A small 12 V wind turbine needs a hub to hold three blades on its shaft: 3,000 a year, for outdoors. Sizes are in mm; "forward" means upwind of the front bearing's inner ring.

- Shaft: Ø15.9, right-hand 5/8-18 thread from 13.5 to 31.5 forward. A jam nut (23.8 flats) at 55 N m clamps the hub to the ring (face Ø18 to 24.4).
- Blades, every 120°: roots pitched 20°, leading edge forward, up to 38 wide, starting at radius 23. Two 1/4-20 screws, at radii 31 and 47, leave the root's back face 19.8 forward and 4.7 toward the leading edge. They reach 14.2 further, into locknuts (11.1 flats, 8 high).
- Root groove: 12 from the screws toward the leading edge, radii 27.6 to 53.4, width 6.9 narrowing to 4.6, depth 2.1.
- Nose cone: seats on Ø122.7 at 10.7 forward, hooks behind Ø125.8 at 3.5.
- Fixed cover: Ø48 boss ends 6.5 forward, open to Ø30.
- Loads: 1 kN pull per blade, 230 N thrust, 11 N m braking. Rotation is clockwise from upwind.

Three blades pull at 1 kN each, and the hub must not work loose. At 3,000 a year it is pressure die cast in A380, with bore and nose face turned to run true.

The jam nut sits in a hexagon in the boss, so it turns with the hub, and the wind tightens it. At 55 N m it clamps with 55 / (0.2 × 0.0159) = 17.3 kN. On the 180 mm² where nose and bearing ring meet, that is 96 MPa, below A380's yield of about 160 MPa. The nose is Ø23.5, so it bears on the inner ring alone.

Three pedestals slope 20° to set the pitch. Their screw holes are drilled, as a straight-pulling die can't core them at that angle. The locating keys' sides lean 31°, so they still release. A 4.5 mm floor leaves 1.7 mm of screw beyond each locknut, which a 12 mm wide pocket keeps from turning.

Arms 26 mm wide carry the pull to the boss. They are cored from the back, since thick lumps would cast porous.

CAD program (CadQuery, mm):

```python
"""Hub. The shaft's axis is x, which points downwind: the front bearing's inner ring ends at x = -69.5, and forward of it is toward -x.
The first blade lies along z, its leading edge toward -y."""

import math
import cadquery as cq

BLADES = 3
EDGE = 0.5  # broken edges of turned pieces
DIE_STOCK = 0.5  # on the machined faces of die castings
DIE_DRAFT = 2
DIE_FILLET = 1
WEB_FILLET = 1.5  # where a boss or a rim meets a web
SEAT_FILLET = 0.6  # where a nut sits
MAIN_BEARING = (17, 24.4, 40, 12)  # 6203: bore, inner ring, outside, width
BEARING_BACK = -42.5
BEARING_WASHER = (17, 24, 1.5)
REAR_BEARING_X = BEARING_BACK - MAIN_BEARING[3]
FRONT_BEARING_X = REAR_BEARING_X - 2 * BEARING_WASHER[2] - MAIN_BEARING[3]
HUB_FRONT = -81
HUB_BACK = -73
HUB_WALL = 3
HUB_RIM = (61.2, 62.9)  # at the front, where the nose cone seats, and the back
HUB_BORE = 16
HUB_CORE = (15.3, 14.2)  # its bore as cast, at the front and the back
HUB_BOSS_R = 17.5
HUB_BOSS_FRONT = -93
HUB_NOSE_D = 23.5  # bears on the inner ring
HUB_NOSE_ROOT_D = 24.3
HUB_NUT_X = -85
HUB_NUT = (23.8, 9.5)  # 5/8-18 jam nut: flats, height
HUB_NUT_PLAY = 0.45  # a side, at the mouth of its hexagon
HUB_RIB = 3.6
HUB_RIB_SLOPE = (30, 58, 2)  # falls from this radius to that, where it is so high
HUB_ARM = 26  # wide: it carries the blade's pull from each pedestal to the boss
HUB_ARM_POCKET = (18.5, 35, 68, 3.5)  # an arc round the boss cores it from the back: radius, degrees at its start and along it, wide
SEAT_HEIGHT = 16
SEAT_POCKET = (24, 12, -5)  # holds a locknut by its flats: long, wide, its middle's y
SEAT_RAMP = 30  # degrees, of the step at its inner end
SEAT_CORNER = 4
SEAT_WIDTH = 34
SEAT_SPAN = (22, 56)
SEAT_FLOOR = 4.5
ROOT_X = -94
ROOT_LEAD = 3
ROOT_PITCH = 20
ROOT_T = 10
ROOT_WIDTH = 38
KEY_OFFSET = 12
KEY_SECTION = (6.2, 4, 1.8)  # wide at its foot, at its top, high
KEY_SPAN = (28, 53)
BLADE_SCREW_R = (31, 47)
BLADE_HOLE = 6.6
PITCH_SIN, PITCH_COS = math.sin(math.radians(ROOT_PITCH)), math.cos(math.radians(ROOT_PITCH))
ROOT_PLANE = cq.Plane((ROOT_X, -ROOT_LEAD, 0), xDir=(-PITCH_SIN, -PITCH_COS, 0), normal=(-PITCH_COS, PITCH_SIN, 0))
SEAT = cq.Plane(ROOT_PLANE.toWorldCoords((0, 0, -ROOT_T / 2)), xDir=ROOT_PLANE.xDir, normal=ROOT_PLANE.zDir)


def aft(x):
    """A plane across the x axis that faces the tail; its own x and y are y and z."""
    return cq.Plane((x, 0, 0), xDir=(0, 1, 0), normal=(1, 0, 0))


def fore(x):
    """A plane across the x axis that faces the wind; its own x and y are z and y."""
    return cq.Plane((x, 0, 0), xDir=(0, 0, 1), normal=(-1, 0, 0))


def rounded(wire, radius):
    """The outline with all its corners rounded."""
    return wire.fillet2D(radius, wire.Vertices())


def drafted(wire, height, plane):
    """A prism on an outline drawn in XY, set on the plane; it narrows by the draft of the die."""
    top = wire.offset2D(-height * math.tan(math.radians(DIE_DRAFT)), "intersection")[0]
    prism = cq.Solid.makeLoft([wire, top.moved(cq.Location((0, 0, height)))], True)
    return cq.Workplane(obj=prism.moved(cq.Location(plane)))


def root_key():
    """The key on the first pedestal."""
    (foot, top, high), (near, far) = KEY_SECTION, KEY_SPAN
    sections = []
    for level, grown in ((-high / 2, (foot - top) / 2), (high, top - foot)):
        section = (
            cq.Workplane(SEAT)
            .workplane(offset=level)
            .moveTo(KEY_OFFSET, (near + far) / 2)
            .rect(foot + grown, far - near + grown)
            .val()
        )
        sections.append(rounded(section, (foot + grown) / 2 - EDGE))
    return cq.Workplane(obj=cq.Solid.makeLoft(sections, True))


def at_key_foot(edge):
    """Whether the edge is one where the first key meets its pedestal."""
    p = SEAT.toLocalCoords(edge.Center())
    return (
        abs(p.z) < 0.01
        and abs(p.x - KEY_OFFSET) < KEY_SECTION[0] / 2 + EDGE
        and KEY_SPAN[0] - EDGE < p.y < KEY_SPAN[1] + EDGE
    )


def arm_pocket():
    """The outline of the arc that cores an arm."""
    radius, start, along, wide = HUB_ARM_POCKET
    inner, outer = radius - wide / 2, radius + wide / 2

    def at(r, degrees):
        return (r * math.sin(math.radians(degrees)), -r * math.cos(math.radians(degrees)))

    return (
        cq.Workplane("XY")
        .moveTo(*at(outer, start))
        .threePointArc(at(outer, start + along / 2), at(outer, start + along))
        .tangentArcPoint(at(inner, start + along), relative=False)
        .threePointArc(at(inner, start + along / 2), at(inner, start))
        .tangentArcPoint(at(outer, start), relative=False)
        .close()
        .val()
    )


def boss_outline():
    """The outline of the boss, pedestals, arms and ribs."""
    (near, far), reach = SEAT_SPAN, HUB_RIB_SLOPE[1]
    blade = (
        cq.Workplane("XY")
        .moveTo((near + far) / 2, SEAT.origin.y)
        .rect(far - near, SEAT_WIDTH)
        .extrude(-1)
        .edges("|Z")
        .fillet(SEAT_CORNER)
        .union(cq.Workplane("XY").moveTo(HUB_BOSS_R, SEAT_POCKET[2]).rect(HUB_BOSS_R, HUB_ARM).extrude(-1))
        .union(cq.Workplane("XY").moveTo(-reach / 2, 0).slot2D(reach, HUB_RIB).extrude(-1))
    )
    plan = cq.Workplane("XY").circle(HUB_BOSS_R).extrude(-1)
    for k in range(BLADES):
        plan = plan.union(blade.rotate((0, 0, 0), (0, 0, 1), k * 360 / BLADES))
    return plan.faces(">Z").wires().val().offset2D(WEB_FILLET)[0].offset2D(-WEB_FILLET)[0]


def hub_casting():
    """The hub as the die leaves it, with stock in the bore and on the nose."""
    inside, nose = HUB_FRONT + HUB_WALL, FRONT_BEARING_X + DIE_STOCK
    near, (crest, reach, low) = SEAT_SPAN[0], HUB_RIB_SLOPE
    ahead, ramp = HUB_FRONT - SEAT_HEIGHT, SEAT_HEIGHT * math.tan(math.radians(SEAT_RAMP))

    # they core the pedestal and its arm, and keep the locknuts from turning
    pockets = drafted(arm_pocket(), SEAT_HEIGHT, fore(inside))
    for r in BLADE_SCREW_R:
        pocket = cq.Workplane("XY").moveTo(r, SEAT_POCKET[2]).rect(SEAT_POCKET[1], SEAT_POCKET[0]).val()
        pockets = pockets.union(drafted(rounded(pocket, 2 * DIE_FILLET), SEAT_HEIGHT, fore(inside)))
    above = (
        cq.Workplane(SEAT)
        .workplane(offset=-SEAT_FLOOR)
        .rect(2 * HUB_RIM[1], 2 * HUB_RIM[1])
        .extrude(SEAT_HEIGHT)
    )
    pockets = (
        pockets.cut(above)
        .faces(cq.selectors.ParallelDirSelector(SEAT.zDir))
        .edges()
        .fillet(SEAT_FILLET)
    )

    # the jam nut sits in a hexagon, so that the wind tightens it
    flats = HUB_NUT[0] + 2 * HUB_NUT_PLAY
    hexagon = cq.Workplane("XY").polygon(6, flats / math.cos(math.radians(30))).val()
    socket = (
        drafted(rounded(hexagon, 2 * SEAT_FILLET), HUB_NUT_X - HUB_BOSS_FRONT, aft(HUB_BOSS_FRONT))
        .faces(">X")
        .edges()
        .fillet(SEAT_FILLET)
    )

    hub = (
        cq.Workplane("XY")
        .polyline([
            (HUB_FRONT, 0), (HUB_FRONT, HUB_RIM[0]), (HUB_BACK, HUB_RIM[1]), (HUB_BACK, HUB_RIM[1] - HUB_WALL),
            (inside, HUB_RIM[0] - HUB_WALL), (inside, HUB_NOSE_ROOT_D / 2), (nose, HUB_NOSE_D / 2), (nose, 0),
        ])
        .close()
        .revolve(360, (0, 0, 0), (1, 0, 0))
        .edges("%CIRCLE")
        .filter(lambda edge: edge.Center().x < inside + 0.01)
        .fillet(DIE_FILLET)
    )

    # boss, pedestals, arms and ribs
    hub = (
        hub.union(drafted(boss_outline(), SEAT_HEIGHT, fore(HUB_FRONT)))
        .edges()
        .filter(lambda edge: abs(edge.Center().x - HUB_FRONT) < 0.01 and not edge.IsClosed())
        .fillet(DIE_FILLET)
    )
    hub = hub.cut(cq.Workplane(obj=cq.Solid.makeCone(
        crest, crest + ramp, SEAT_HEIGHT, cq.Vector(HUB_BOSS_FRONT, 0, 0), cq.Vector(-1, 0, 0))))

    # each pedestal is sloped to the pitch of its blade's root, and each long rib toward the rim
    side = cq.Plane(SEAT.origin, xDir=(0, 0, 1), normal=SEAT.xDir)
    seat_slope = (
        cq.Workplane(side)
        .workplane(offset=-ROOT_WIDTH / 2)
        .polyline([(near, 0), (HUB_RIM[1], 0), (HUB_RIM[1], SEAT_HEIGHT), (near - ramp, SEAT_HEIGHT)])
        .close()
        .extrude(ROOT_WIDTH)
        .edges(cq.selectors.NearestToPointSelector(side.toWorldCoords((near, 0)).toTuple()))
        .fillet(WEB_FILLET)
    )
    rib_slope = (
        cq.Workplane("XZ")
        .workplane(offset=-HUB_RIB)
        .polyline([(ahead, 1 - crest), (HUB_BOSS_FRONT, 1 - crest), (HUB_FRONT - low, -reach), (ahead, -reach)])
        .close()
        .extrude(2 * HUB_RIB)
    )
    key = root_key()
    for _ in range(BLADES):  # the hub turns a blade at a time, and comes full circle
        hub = hub.rotate((0, 0, 0), (1, 0, 0), 360 / BLADES).cut(seat_slope).cut(rib_slope).union(key)
        hub = hub.edges().filter(at_key_foot).fillet(EDGE).cut(pockets)

    core = cq.Solid.makeCone(
        HUB_CORE[0] / 2, HUB_CORE[1] / 2, nose - HUB_NUT_X, cq.Vector(HUB_NUT_X, 0, 0), cq.Vector(1, 0, 0))
    return hub.cut(socket).cut(cq.Workplane(obj=core))


bore = HUB_BORE / 2
machined = (
    cq.Workplane("XY")
    .polyline([
        (HUB_BOSS_FRONT, 0), (HUB_BOSS_FRONT, bore), (FRONT_BEARING_X - EDGE, bore), (FRONT_BEARING_X, bore + EDGE),
        (FRONT_BEARING_X, HUB_NOSE_D), (FRONT_BEARING_X + 1, HUB_NOSE_D), (FRONT_BEARING_X + 1, 0),
    ])
    .close()
    .revolve(360, (0, 0, 0), (1, 0, 0))
)
blade_holes = (
    cq.Workplane(SEAT)
    .pushPoints([(0, r) for r in BLADE_SCREW_R])
    .circle(BLADE_HOLE / 2)
    .extrude(-(SEAT_FLOOR + BLADE_HOLE / 2))
)

hub = hub_casting().cut(machined)
for k in range(BLADES):
    hub = hub.cut(blade_holes.rotate((0, 0, 0), (1, 0, 0), k * 360 / BLADES))

result = hub
```
